This part closes the outer side of a swinging gear case that carries a floor robot's right wheel. From the axle, with y rearward, z up and depth outward from the case's inner face, the rim lies at depth 18 and follows a band round radii of 16.8 at (0, 0), 13.3 at (−45.3, 11.8), 13.2 at (−26.2, −4.3) and 4.4 at the 4 mm pivot pin (−59, −3.5). It must steady three 2 mm gear pins ending at depth 20.8, at (−39.5, −0.7), (−26.2, −4.3) and (−17.3, 6.3), whose gears end at depths 9.4, 12.9 and 17.6, and clear the 4.4 mm axle. The case has bosses with 1.7 mm holes at (−30, 12.5), (−15, −11.5) and (−53.3, 2.1). A spring pulls rearward with 11 N at (−52, 29). A hood leaves room to depth 22.3, but 20 beside the pivot. Hair and dust surround it; 100,000 are needed yearly.

The pins, pivot and spring all load this plate, so I mould it in acetal, which slides well on steel, 1.8 mm thick. Moulded pin spacing varies with shrinkage, so only the pin nearest the axle gets a tight 1.98 mm socket. The other two lie in slots 2.02 and 2.15 mm wide that point at it, with 0.4 mm of travel: they hold the pins sideways without binding. Bosses reach inward to 0.2 mm from the first two gears and keep them in place. Outside, short bosses cover the pins' ends and stop at depth 21.7, inside the hood.

The pivot's hole is 4.2 mm, a second bearing for the arm, and the axle's is 4.6. A horn carries the spring in the plate's own plane, so it isn't twisted. At its foot, 11 N × 14 mm on a section of 9 × 1.8 mm gives about 6 MPa. Three 2.5 mm holes take 2.2 mm screws.

The part in CadQuery (millimetres):

```python
"""Right arm cover. x is the brief's y + 12 and y is its z + 32.5, so the axle is at (12, 32.5).
The left cover is drawn first, with depth along +z; mirrored, the right one has its depth along -z."""

import math
import cadquery as cq

DRAFT = 0.6
PIN_PRESS = 0.02
PLAY = 0.2
SMALL_BOSS = 4.6
SMALL_CLEAR = 2.5


def polar(radius, angle, start=(0, 0)):
    return start[0] + radius * math.cos(math.radians(angle)), start[1] + radius * math.sin(math.radians(angle))


def bearing_of(point):
    return math.degrees(math.atan2(point[1], point[0]))


MODULE = 0.6
FINAL_MODULE = 0.8
PINION = 12
WHEEL = 34
STAGE = MODULE * (PINION + WHEEL) / 2
FINAL_STAGE = FINAL_MODULE * (PINION + WHEEL) / 2
LEVEL = 3.5
CLUSTER_L = 6.8
GEAR_PIN = 2
SOCKET_FLOOR = 0.8
WHEEL_PIN_L = 20
PIN_SLOTS, PIN_SLOT_TRAVEL = (GEAR_PIN + 0.02, GEAR_PIN + 0.15), 0.4  # widths of the arm cover's slots for the first and the second pin
TYRE_D = 65
AXLE = (12, TYRE_D / 2)
PIVOT = (-47, 29)
PIVOT_D = 4
WHEEL_TRAIN = (160, 230, 165, 115)  # directions from the axle, gear by gear, to the motor
GEAR_C = polar(FINAL_STAGE, WHEEL_TRAIN[0], AXLE)
GEAR_B = polar(STAGE, WHEEL_TRAIN[1], GEAR_C)
GEAR_A = polar(STAGE, WHEEL_TRAIN[2], GEAR_B)
WHEEL_MOTOR = polar(STAGE, WHEEL_TRAIN[3], GEAR_A)
ARM_W = 18
COVER_T = 1.8
FIRST_LEVEL = 2.6
ARM_SCREWS = [(-18, 45), (-3, 21), (-41.3, 34.6)]
AXLE_GEAR_D = 4.4
SPRING_Z = 61.5
SPRING_Y = (-37, 35)


def hull(plane, circles, grow=0):
    """The outline that a band takes round circles (centre, radius), listed anticlockwise."""
    circles = [(c, r + grow) for c, r in circles]
    pairs = list(zip(circles, circles[1:] + circles[:1]))
    normals = [math.degrees(math.atan2(b[1] - a[1], b[0] - a[0]) - math.acos((ra - rb) / math.dist(a, b))) for (a, ra), (b, rb) in pairs]
    first, first_r = circles[0]
    outline = plane.moveTo(*polar(first_r, normals[-1], first))
    for ((a, ra), (b, rb)), before, after in zip(pairs, normals[-1:] + normals, normals):
        middle = before + (after - before) % 360 / 2
        outline = outline.threePointArc(polar(ra, middle, a), polar(ra, after, a)).lineTo(*polar(rb, after, b))
    return outline.close()


def post(centre, d, start, end):
    """A round boss, d across at start; it narrows by the draft toward its end."""
    length = abs(end - start)
    tip = d / 2 - length * math.tan(math.radians(DRAFT))
    way = cq.Vector(0, 0, math.copysign(1, end - start))
    return cq.Workplane(obj=cq.Solid.makeCone(d / 2, tip, length, cq.Vector(*centre, start), way))


ARM_CIRCLES = [(AXLE, 17), (WHEEL_MOTOR, 13.5), (PIVOT, 4.6), (GEAR_B, 13.4)]
GEAR_PLACES = [(GEAR_A, FIRST_LEVEL), (GEAR_B, FIRST_LEVEL + LEVEL), (GEAR_C, FIRST_LEVEL + 2 * LEVEL)]


def make_left_arm_cover():
    top, eye, pin_end = ARM_W + COVER_T, SPRING_Y[0], SOCKET_FLOOR + WHEEL_PIN_L + 0.1
    mouths = [level + CLUSTER_L + PLAY for _, level in GEAR_PLACES[:2]] + [ARM_W]

    # horn for the spring
    horn = (
        cq.Workplane("XY", origin=(0, 0, ARM_W))
        .polyline([(eye - 9.5, 44), (eye, 44), (eye, SPRING_Z + 3), (eye - 6.5, SPRING_Z + 3)])
        .close()
        .extrude(COVER_T)
        .edges("|Z")
        .fillet(1)
    )
    cover = hull(cq.Workplane("XY", origin=(0, 0, ARM_W)), ARM_CIRCLES, -0.2).extrude(COVER_T).union(horn)

    for (centre, _), mouth in zip(GEAR_PLACES, mouths):
        cover = cover.union(post(centre, SMALL_BOSS, top, pin_end + SOCKET_FLOOR))
        if mouth < ARM_W:
            cover = cover.union(post(centre, SMALL_BOSS, ARM_W, mouth))

    # the last pin places the cover; the others lie in slots that point at it
    cover = cover.pushPoints([GEAR_C]).circle((GEAR_PIN - PIN_PRESS) / 2).cutBlind(pin_end - ARM_W)
    for (centre, _), mouth, width in zip(GEAR_PLACES, mouths, PIN_SLOTS):
        toward = bearing_of((GEAR_C[0] - centre[0], GEAR_C[1] - centre[1]))
        d = width + 2 * (pin_end - mouth) * math.tan(math.radians(DRAFT))
        cover = cover.cut(
            cq.Workplane("XY", origin=(*centre, mouth))
            .slot2D(d + PIN_SLOT_TRAVEL, d, toward)
            .extrude(pin_end - mouth, taper=DRAFT)
        )

    return (
        cover.pushPoints([(eye - 3, SPRING_Z)])
        .circle(2.1 / 2)
        .cutBlind(COVER_T)
        .pushPoints([PIVOT])
        .circle((PIVOT_D + PLAY) / 2)
        .cutBlind(COVER_T)
        .pushPoints([AXLE])
        .circle((AXLE_GEAR_D + PLAY) / 2)
        .cutBlind(COVER_T)
        .pushPoints(ARM_SCREWS)
        .circle(SMALL_CLEAR / 2)
        .cutBlind(COVER_T)
    )


result = make_left_arm_cover().mirror("XY")
```
